Sixty times a year, a robot arm needs a corner piece from its elbow joint to its forearm. Take the elbow axis as z, with the turning seam to the Ø182 elbow housing at z = 0. The joint's spigot, Ø160 h7, reaches down to z = -20, with sixteen radial M6 threads at z = -8.5, the first 11.25° from +x, and a Ø6 dowel in its end at x = 73. A stretched rubber band, Ø182 outside, covers the screws from z = -17 to -0.5. The forearm tube runs along +x on a line at z = -108 and begins at x = 120. It is Ø114.3, bored to Ø106 for 42 mm, with a Ø6 pin hole 20 mm from its end on the -y side. Five cables turn the corner at 60 mm radius and must not chafe. The elbow can load the piece with 900 N m; the outside is exposed to dust and splashes.

A hollow corner that shrinks from Ø182 to Ø114 while it turns is work for a core, so this is a sand casting in A356. The outside flows tangentially into both neighbours, and the wall grows from 6 mm at the elbow to 10 mm at the forearm, which still leaves the cables a wide room. Cables that lie on a sharp edge chafe, and the plain Ø90 bore toward the tube would have three: at both ends, x = 114 and x = 160, and where the pin hole breaks into it at x = 140. All three are rounded to 1 mm.

At the elbow a Ø178 sleeve with an H7 bore takes the spigot. Countersunk radial holes keep the screw heads below its surface. Behind it a solid ring, open to Ø132, reaches to z = -32; it gives the spigot its shoulder and the dowel its hole.

At the other end a turned spigot, Ø105.8 × 40, enters the tube with 0.1 mm all round for epoxy. Bored to Ø90, it sees 900 000 / 55 400 = 16 MPa. A tight pin hole halfway along it sets the tube's angle.

The model, in build123d:

```python
"""Forearm bend."""

import math
from functools import cache
from types import SimpleNamespace
from build123d import *

BAND = 17
SEAM_GAP = 0.5  # between a turning housing and the sleeve and band of its neighbour
FORE_TUBE = 114.3
FORE_SOCKET = 106
BOND_GAP = 0.2
FORE_LAP = 40
TUBE_PIN = (6, 10)
FORE_PIN_ANGLE = 270
BEND_DROP, BEND_RUN = 108, 120  # from the elbow seam to the forearm's axis, and from the elbow axis to the tube
BEND_WALL, BEND_RING, BEND_BORE = 6, 32, 90
DOWEL_PLAY = 0.1  # round a dowel's free end: the spigot centres a link, and the dowel only clocks it
CORE_FILLET = 3
CABLE_ROUND = 1  # on the edges of the bore toward the tube, where loose cables lie
TIGHT = 0.02
HEAD_SINK = 0.4
CLEARANCE = {3: 3.4, 4: 4.5, 5: 5.5, 6: 6.6, 8: 9, 10: 11, 14: 15.5}
SUNK_HEAD = {3: (6.72, 2), 4: (8.96, 2.5), 5: (11.2, 3), 6: (13.44, 4)}  # ISO 10642: head, key


def plug_size(piece, size, wire_z, pins=0, pitch=0, drill=0, row=0, tabs=0):
    """A plug in its board socket: (width, length, height), the height of its wires, the pins that pass the board `row` behind its wire face,
    and the tabs that pass it so far ahead of the pins."""
    return SimpleNamespace(piece=piece, size=size, wire_z=wire_z, pins=pins, pitch=pitch, drill=drill, row=row, tabs=tabs)


def strand(d, colour, x, y=0):
    return SimpleNamespace(d=d, colour=colour, x=x, y=y)


def loose_strands(name, power_d, colours, xs, loop):
    """Two power wires and the bus in a row, with a stop wire on each side of the bus. `loop` is the outside of their clip."""
    power = [strand(power_d, colour, x) for colour, x in zip(colours, xs)]
    stops = [strand(STOP_D, colour, xs[2], side * STOP_ASIDE) for colour, side in (("yellow", 1), ("pink", -1))]
    return SimpleNamespace(name=name, strands=[*power, strand(BUS_D, "violet", xs[2]), *stops], bend=math.ceil(2 * BEND * power_d) / 2, loop=loop)


XT60_UPRIGHT, MR60_UPRIGHT = plug_size("Elbow harness plug", (16, 9, 30), 26.5, 2, 7.2, 4.5, 4.5), plug_size("Elbow motor plug", (21, 9, 30), 26.5, 3, 6.5, 3.6, 4.5)
XT30 = plug_size("Wrist harness plug", (11, 24, 5.5), 2.7, 2, 5, 1.9, 22, 10)
CONTROL_PLUG = plug_size("Control plug", (12.5, 12, 6), 2.8, pitch=1.5)
BEND, BUS_D, STOP_D, STOP_ASIDE = 3.15, 2.2, 1.2, 2.5  # BEND: a cable's radius in diameters
HEAVY = loose_strands("Heavy", 4.2, ("black", "red"), (-4.6, 0.6, 5), 16)
LIGHT = loose_strands("Light", 2.2, ("red", "black"), (-3.4, -0.4, 2.8), 12)
ELBOW_BOARD = SimpleNamespace(
    name="Elbow", d=102, hole=16, pcd=93, pad=(22, 12, 2), bridges=[(-21, 23, 180), (21, -25, 0), (-22, -23, 0)],
    notches=[(90, 43, 32), (180, 43, 24), (25, 42, 7), (-25, 42, 7)],
    plugs=dict(shaft=(XT30, -1.5, -15, 90), branch=(XT60_UPRIGHT, -4, 34.5, 90), motor=(MR60_UPRIGHT, -37, 0, 180),
               shaft_control=(CONTROL_PLUG, 27, 0, 180), branch_control=(CONTROL_PLUG, 11.5, 38, 90)),
    lead_angle=25, signal_r=41, rise=dict(branch=47.8, branch_control=46.5, motor=47.8, signal=50), shaft_wires=LIGHT, branch_wires=HEAVY)
ELBOW = SimpleNamespace(
    name="Elbow", od=182, wall=6, length=215, branch_z=102, branch=112, blend=100, branch_rim=19, end_edge=34,
    lugs=[], ledges=[147, 213, 270], ledge_r=53.5, ledge_d=129, ear=False,
    sleeve_d=178, spigot_d=160, spigot=20, throat_d=132, seam_z=-8.5, seam_screw=(6, 20), seam_screws=16, dowel=(6, 16), dowel_r=73,
    lip_seal=(145, 165, 8), web_d=122, web_z=-16, output_d=100, output_pcd=68, output_screw=(10, 30),
    gear=40, ratio=120, gear_d=160, gear_body=127, gear_flange=27, gear_seat=46, gear_end=64, ring=26, race_end=26, rollers=(119, 29, 6),
    gear_pcd=144, gear_screw=(8, 45), gear_screws=10, spline_d=102, pilot_d=108, wave=14, wave_pcd=40, wave_screw=(4, 20),
    motor_d=128, stator_d=104, gap_d=70, rotor_bore=48, stack=34, end_turns=6, tie_pcd=118, tie_bolt=(5, 90), rear_t=11,
    shaft_seal=(48, 60, 5), front_bearing=(50, 65, 7), rear_bearing=(45, 58, 7), tube_bearing=(25, 32, 4), bearings=("6810", "6809", "6705"),
    shaft_bore=32, hub_d=44, hub_flats=40, tail_d=39, spring_gap=1.5, washer=(0.7, 5, 0.7), snap_groove=48.8, carrier_screw=(3, 10),
    tube_seal=(28, 35, 4), tube=(31.75, 4.76), ring_seat=26.5, grip=(18, 16), guard=(20, 23, 30),
    brake_d=90, brake_t=18, brake_pcd=80, brake_screw=(4, 25), phase_wire=3.4, lead_r=ELBOW_BOARD.rise["motor"],
    track_d=68, output_track_d=48, track_h=5, set_screw=(3, 6),
    plate_screw=(5, 16), spacer_pcd=112, plate_d=127, plate_notches=ELBOW_BOARD.notches, board=ELBOW_BOARD, sink_d=0,
    motor_nm=5.7, motor_kt=0.21, brake_nm=7.5, tilt_nm=759, rated=500, peak=800,
    grams=dict(outer=1900, inner=1650, flex=200, spline=900, wave=800, stator=1400, rotor=500, brake=600, disc=90, front=52, rear=40, tube=7))
FORE_SPIGOT = FORE_SOCKET - BOND_GAP


def chamfered(profile):
    """The corners of a turned section (diameter, z); a third number is a chamfer on that corner."""
    corners = []
    for before, (d, z, *chamfer_size), after in zip(profile[-1:] + profile[:-1], profile, profile[1:] + profile[:1]):
        for other in (before, after) if chamfer_size else ():
            step = chamfer_size[0] / math.hypot((other[0] - d) / 2, other[1] - z)
            corners.append((d + (other[0] - d) * step, z + (other[1] - z) * step))
        if not chamfer_size:
            corners.append((d, z))
    return corners


def turned(profile):
    with BuildPart() as body:
        with BuildSketch(Plane.XZ) as section:
            Polygon(*[(d / 2, z) for d, z in chamfered(profile)], align=None)
        revolve(section.sketch, Axis.Z)
    return body.part


def ring(bore, outside, z0, z1):
    return turned([(bore, z0), (outside, z0), (outside, z1), (bore, z1)])


def radial(d, z, angle):
    """A place on a round face, with its +z pointing outward."""
    return Rot(0, 0, angle) * Pos(d / 2, 0, z) * Rot(0, 90, 0)


def cut(tool, places=(Location(),)):
    add([place * tool for place in places], mode=Mode.SUBTRACT)


def drilled(d, depth):
    return turned([(0, 1), (d, 1), (d, -depth), (0, -depth - 0.3 * d)])


def through(d, depth):
    return ring(0, d, -depth - 0.5, 0.5)


def sunk_mouth(m):
    return SUNK_HEAD[m][0] + 2 * HEAD_SINK


def countersunk(m, depth):
    mouth = sunk_mouth(m)
    return turned([(0, 0.2), (mouth + 0.4, 0.2), (CLEARANCE[m], (CLEARANCE[m] - mouth) / 2), (CLEARANCE[m], -depth - 1), (0, -depth - 1)])


def dowel_hole(j):
    return drilled(j.dowel[0] + DOWEL_PLAY, j.dowel[1] / 2 + 1)


def seam_places(j, d):
    """The ring of radial screws in a seam, at diameter d."""
    return [radial(d, j.seam_z, 360 * (k + 0.5) / j.seam_screws) for k in range(j.seam_screws)]


def sleeve(j, band, at=Location()):
    """The socket of a link for an output flange: H7 bore with a shoulder, a dowel hole and countersunk radial holes under the band."""
    add(at * turned([(j.throat_d, -band), (j.sleeve_d, -band), (j.sleeve_d, -SEAM_GAP, 0.3), (j.throat_d, -SEAM_GAP)]))
    cut(turned([(0, -j.spigot), (j.spigot_d, -j.spigot), (j.spigot_d, -SEAM_GAP - 0.5), (j.spigot_d + 2, 0), (0, 0)]), [at])
    cut(countersunk(j.seam_screw[0], (j.sleeve_d - j.spigot_d) / 2), [at * place for place in seam_places(j, j.sleeve_d)])
    cut(dowel_hole(j), [at * Pos(j.dowel_r, 0, -j.spigot)])


@cache
def bend_body(start_d, end_d):
    """Round sections that flow from the elbow seam, round the corner, into the forearm tube, tangent at both ends.
    Each control row gives a point of the back, a point of the throat and the half height."""
    r0, r1 = start_d / 2, end_d / 2
    rows = [((-r0, -BAND), (r0, -BAND), r0),
            ((-r0, -BAND - 0.62 * (BEND_DROP - BAND + r1)), (r0, -BAND - 0.55 * (BEND_DROP - BAND - r1)), r0),
            ((5, -BEND_DROP - r1), (BEND_RUN - 0.6 * (BEND_RUN - r0), -BEND_DROP + r1), r1),
            ((BEND_RUN, -BEND_DROP - r1), (BEND_RUN, -BEND_DROP + r1), r1)]
    faces = [Face(Wire([Edge.make_circle(r, plane, start, start + 90) for start in (0, 90, 180, 270)]))
             for r, plane in ((r0, Plane.XY.offset(-BAND)), (r1, Plane(BEND_END)))]
    for side in (1, -1):
        for half in (0, 1):
            net = [[(row[half][0], 0, row[half][1]), (row[half][0], side * row[2], row[half][1]),
                    ((row[0][0] + row[1][0]) / 2, side * row[2], (row[0][1] + row[1][1]) / 2)] for row in rows]
            faces.append(Face.make_bezier_surface(net, [[1, math.sqrt(0.5), 1]] * 4))
    return Solid(Shell(faces)).fix()


def pin_hole(at):
    """Reamed through a spigot's wall, tight on the pin."""
    cut(through(TUBE_PIN[0] - TIGHT, TUBE_PIN[1]), [at])


BEND_END = Pos(BEND_RUN, 0, -BEND_DROP) * Rot(0, 90, 0)
BEND_PIN = BEND_END * radial(FORE_SPIGOT, FORE_LAP / 2, FORE_PIN_ANGLE)


def bend_room(past=1):
    with BuildPart() as room:
        add(bend_body(ELBOW.od - 2 * BEND_WALL, BEND_BORE + 4))
        split(room.part, Plane.XY.offset(-BEND_RING), Keep.BOTTOM)
        split(room.part, Plane.YZ.offset(BEND_RUN - 6), Keep.BOTTOM)
        fillet(room.faces().sort_by(Axis.Z)[-1].edges(), CORE_FILLET)
        add(ring(0, ELBOW.throat_d, -BEND_RING - 2, -BAND + past))
        add(BEND_END * ring(0, BEND_BORE, -10, FORE_LAP + past))
    return room.part


with BuildPart() as part:
    add(bend_body(ELBOW.od, FORE_TUBE))
    add(BEND_END * turned([(0, 0), (FORE_SPIGOT, 0), (FORE_SPIGOT, FORE_LAP, 1), (0, FORE_LAP)]))
    cut(bend_room())
    sleeve(ELBOW, BAND)
    pin_hole(BEND_PIN)
    # both ends of the bore, and the pin hole's mouth in it
    on_bore = lambda edge: abs(math.hypot((edge @ 0).Y, (edge @ 0).Z + BEND_DROP) - BEND_BORE / 2) < 0.01
    fillet(part.edges().filter_by(GeomType.LINE, reverse=True).filter_by(on_bore), CABLE_ROUND)

result = part.part
```
